- Last stop for a robot's turret, if the controller lets it run past its limit of 170° each way.
- Datum: turret axis, at the top of a boss on the fixed cast iron base.
- The pin stands on that boss, 120 mm from the axis. The boss has a flat about 25 mm across, with 26 mm of iron under it.
- Opposite, at the same radius, the head of an M12 screw hangs from the turret: 18 mm across, from 18 to 30 mm above the boss. The turret's underside is at 30 mm.
- Must hold the drive's peak torque of 588 N m without yielding. A run-in at full speed may spoil the pin, but must not snap it.
- Oily dust; 1,500 a year.

Two 18 mm rounds on a 120 mm radius meet 8.6° before their centres would coincide, at 171.4°. That is just past the 170° limit, so an 18 mm pin suits both directions.

The drive pushes with 588 / 0.12 = 4.9 kN. The pin stands 28 mm high, 2 mm short of the turret, so the head bears on it about 23 mm above the boss. The stress is 4,900 × 23 / 577 = 195 MPa, and S355 yields at about 345 MPa.

I leave the steel soft. At about three times the drive's push the pin bends over and uses up energy, where a hardened pin could snap. How much of a full-speed run-in it takes is to be tested.

It is turned from bar, 50 mm long, with 22 mm pressed into the base at 0.05 mm interference. Chamfers of 1 mm lead it in. The finish is blackened.

CAD program (CadQuery, mm):

```python
"""J1 stop pin, for the turret's axis.

It is drawn about its own axis, 120 mm from the turret's, with z = 0 at the top of the boss and z up.
TURRET_UNDER and STOP_PAD, the top of the boss, are heights above the floor.
"""

import cadquery as cq

PRESS = 0.05
TURRET_UNDER = 344
STOP_PAD = 314
STOP_PIN_SEAT_D, STOP_PIN_SEAT_DEPTH = 18, 22

result = (
    cq.Workplane("XY")
    .workplane(offset=-STOP_PIN_SEAT_DEPTH)
    .circle((STOP_PIN_SEAT_D + PRESS) / 2)
    .extrude(STOP_PIN_SEAT_DEPTH + TURRET_UNDER - 2 - STOP_PAD)
    .faces("|Z")
    .edges()
    .chamfer(1)
)
```
